Please design the piece that turns a holding brake's friction disc with the motor shaft, 20,000 a year.

Put the datum on the hub's rear face. The shaft is 11.98 mm and has a shoulder 14 mm in front of the datum to stop the front end; the shoulder's flat face reaches out to 13.2 mm diameter. A 4 x 4 x 8 key at mid-length stands 7.5 mm from the axis. Behind the hub a snap ring of 1 mm round wire, 13 mm outside, sits with its middle 0.4 mm behind the datum.

The disc is 3 mm thick and runs from 10.15 to 13.15. Its hole is a 17.15 mm square with the corners rounded off at 21.15 mm diameter, and it must slide freely along the hub. It is pushed on blind from the rear, together with the brake body, whose 23 mm bore passes over the hub. Holding torque is 1.5 N m, dry, with some lining dust.

The shape is one section from end to end with a keyed bore, which a sintering press makes almost without cutting. Sintered steel, sized in the bore, is strong enough: 1.5 N m comes to about 60 N on each of the four flats.

The square is 17 mm across flats and its corners are cut to 21 mm, so the disc has 0.15 mm of play and the brake body is cleared by 1 mm. I point a corner, not a flat, at the key. The keyway reaches 7.8 mm from the axis; under a flat it would leave 0.7 mm of wall, under a corner it leaves 2.7 at the middle. The thinnest wall is beside the keyway's own corners, toward the flats: 1.6 mm, and 0.9 at the end faces, where the lead-in narrows the hub. The key stops 3 mm short of both ends, so it does not press there.

Because the disc goes on unseen, both ends have a 30° lead-in, 1 mm long. Making the ends alike means the hub cannot be fitted the wrong way round. Each bore mouth also has a small 45° countersink. The rear one stands about 0.2 mm clear of the wire ring as drawn, which leaves room for a hub that comes out long; retaining compound in the bore keeps the hub from using that play. A hub that is pushed back meets the ring on the slope and presses it into its groove.

The front countersink is 13 mm across at its mouth, so the hub bears on the shoulder with a ring only 0.1 mm wide, about 3.7 mm² without the keyway's gap. The disc's drag along the flats, some 50 N at a friction of 0.2, puts about 13 N/mm² on it, which is light. At 13.2 mm the ring would be gone, so the mouth must not come out wider than 13.1 mm, which leaves half of it, at about 27 N/mm².

The part in OpenSCAD (millimetres):

```openscad
// Brake hub.

$fn = 96;
eps = 0.01;

HUB_RING = [11, 1, 0.6];  // DIN 7993 A12: groove, wire, radius of the groove; 13 across, it passes through the brake disc
HUB_L = 14;
HUB_AF = 17;
HUB_OD = 21;
HUB_ID = 12;
// a 30 degree lead-in at both ends, and the flat at its foot
HUB_LEAD = 1;
HUB_LAND = 0.2;
HUB_KEY_W = 4;
HUB_KEYWAY = 7.8;


// corners rounded by 1, then the whole outline drawn in by inset
module hub_outline(play, inset = 0) {
    offset(r = 1 - inset)
        intersection() {
            rotate(45) square(HUB_AF + play - 2, center = true);
            circle((HUB_OD + play) / 2 - 1);
        }
}

module hub_bore(bore) {
    circle(bore / 2);
    translate([-(HUB_KEY_W + 0.02) / 2, 0])
        offset(r = 0.2) offset(delta = -0.2)
            square([HUB_KEY_W + 0.02, HUB_KEYWAY]);
}

module hub_blank(bore) {
    difference() {
        union() {
            translate([0, 0, HUB_LEAD])
                linear_extrude(HUB_L - 2 * HUB_LEAD) hub_outline(0);
            // core with a lead-in at both ends
            hull() {
                translate([0, 0, HUB_LEAD])
                    linear_extrude(HUB_L - 2 * HUB_LEAD) hub_outline(-2 * HUB_LAND);
                linear_extrude(HUB_L)
                    hub_outline(-2 * HUB_LAND, HUB_LEAD * tan(30));
            }
        }
        translate([0, 0, -eps])
            linear_extrude(HUB_L + 2 * eps) hub_bore(bore);
    }
}

// 90 degree countersink, opening downwards at z = 0
module hub_countersink(depth = 1) {
    r = (HUB_ID + HUB_RING[1]) / 2;
    translate([0, 0, -eps])
        cylinder(h = depth + eps, r1 = r + eps, r2 = r - depth);
}

difference() {
    hub_blank(HUB_ID);
    // hoops the snap ring in its groove
    hub_countersink();
    translate([0, 0, HUB_L]) mirror([0, 0, 1]) hub_countersink();
}
```
